The thumb presses this part to free a centrifuge rotor from its drive, so a user must spot it at once and feel a firm end to its 8 mm travel. It slides in a 25 mm bore whose flat floor is the datum; the bore ends at +22.7 mm, a finger rim round it reaches +27 mm, and the centrifuge's lid leaves room up to +55 mm. On the axis a rod ends in an M6 stud 11 mm long, whose shoulder stands at +21 mm with the part at rest, and a return spring 13 mm across (1 mm wire, 7 working coils, 42 mm free) stands on the floor and pushes the part up with no more than 25 N; 2,000 a year, wiped with ethanol.

For a firm end the button's own skirt lands on the floor. Its underside therefore rests 8 mm up.

It is turned from aluminium 6061-T6 and anodised green, which marks it out from the metal round it. At 24.8 mm across it runs with 0.1 mm a side, guided over 14.7 mm even at rest. It is 31 mm tall, so its top stands 12 mm above the rim, and still 4 mm above when pressed.

A 14 mm pocket, 13 mm deep, takes the spring and puts the rod's shoulder at the right height. Fully pressed, the spring has 13 mm for about 9 mm of closed coils. At about 0.72 N/mm it pushes back with 15 N at rest and 21 N at the stop.

The M6 hole goes 15 mm on from the pocket and leaves about 2 mm under the top. A shallow groove runs round the outside, 5.5 mm below the top.

CAD program (OpenSCAD, mm):

```openscad
// Button, built up from its underside at Z = 0, which rests 8 mm above the bore's floor.
// PIVOT_Z, YOKE_TOP, BUTTON_Z and BUTTON_TOP are heights above the rotor's underside, 69 mm below that floor.

$fn = 96;

LEAD_IN = 0.5;
DRILL_POINT = 140;
YOKE_T = 22;
PIVOT_Z = 53;
YOKE_TOP = PIVOT_Z + YOKE_T / 2;
KNOB_BORE = 25;
KNOB_FLOOR = 5;
BUTTON_D = KNOB_BORE - 0.2;
BUTTON_TOP = 108;
BUTTON_EDGE = 0.8;
GROOVE_DOWN = 5.5;
GROOVE_W = 1.5;
GROOVE_DEPTH = 0.7;
STROKE = 8;
SPRING_ROOM_D = 14;
SPRING_ROOM_H = 13;
BUTTON_Z = YOKE_TOP + KNOB_FLOOR + STROKE;
BUTTON_H = BUTTON_TOP - BUTTON_Z;
STUD_D = 6;
STUD_PITCH = 1;
STUD_TAP = 13;
STUD_DRILL = 15;
eps = 0.01;

function point_length(d) = d / 2 / tan(DRILL_POINT / 2);

// The room of a blind hole going down from the origin, with its thread and the drill's point.
module drilled(d, depth, thread = 0, tapped = 0) {
    rotate_extrude()
        polygon([
            [0, eps],
            [0, -depth - point_length(d)],
            [d / 2, -depth],
            [d / 2, eps]
        ]);
    if (thread > 0)
        translate([0, 0, -tapped])
            cylinder(d = thread, h = tapped + eps);
}

// The button's outside, with its lead-in below and its round edge on top.
module body() {
    r = BUTTON_D / 2;
    rotate_extrude()
        polygon(concat(
            [[0, 0], [r - LEAD_IN, 0], [r, LEAD_IN]],
            [for (a = [0 : 5 : 90])
                [r - BUTTON_EDGE + BUTTON_EDGE * cos(a),
                 BUTTON_H - BUTTON_EDGE + BUTTON_EDGE * sin(a)]],
            [[0, BUTTON_H]]
        ));
}

module button() {
    difference() {
        body();

        // groove
        rotate_extrude()
            translate([BUTTON_D / 2 - GROOVE_DEPTH, BUTTON_H - GROOVE_DOWN - GROOVE_W])
                square([2 * GROOVE_DEPTH, GROOVE_W]);

        // spring room
        translate([0, 0, -eps])
            cylinder(d = SPRING_ROOM_D, h = SPRING_ROOM_H + eps);

        // stud hole, going up from the spring room
        translate([0, 0, SPRING_ROOM_H])
            rotate([180, 0, 0])
                drilled(STUD_D - STUD_PITCH, STUD_DRILL, STUD_D, STUD_TAP);
    }
}

button();
```
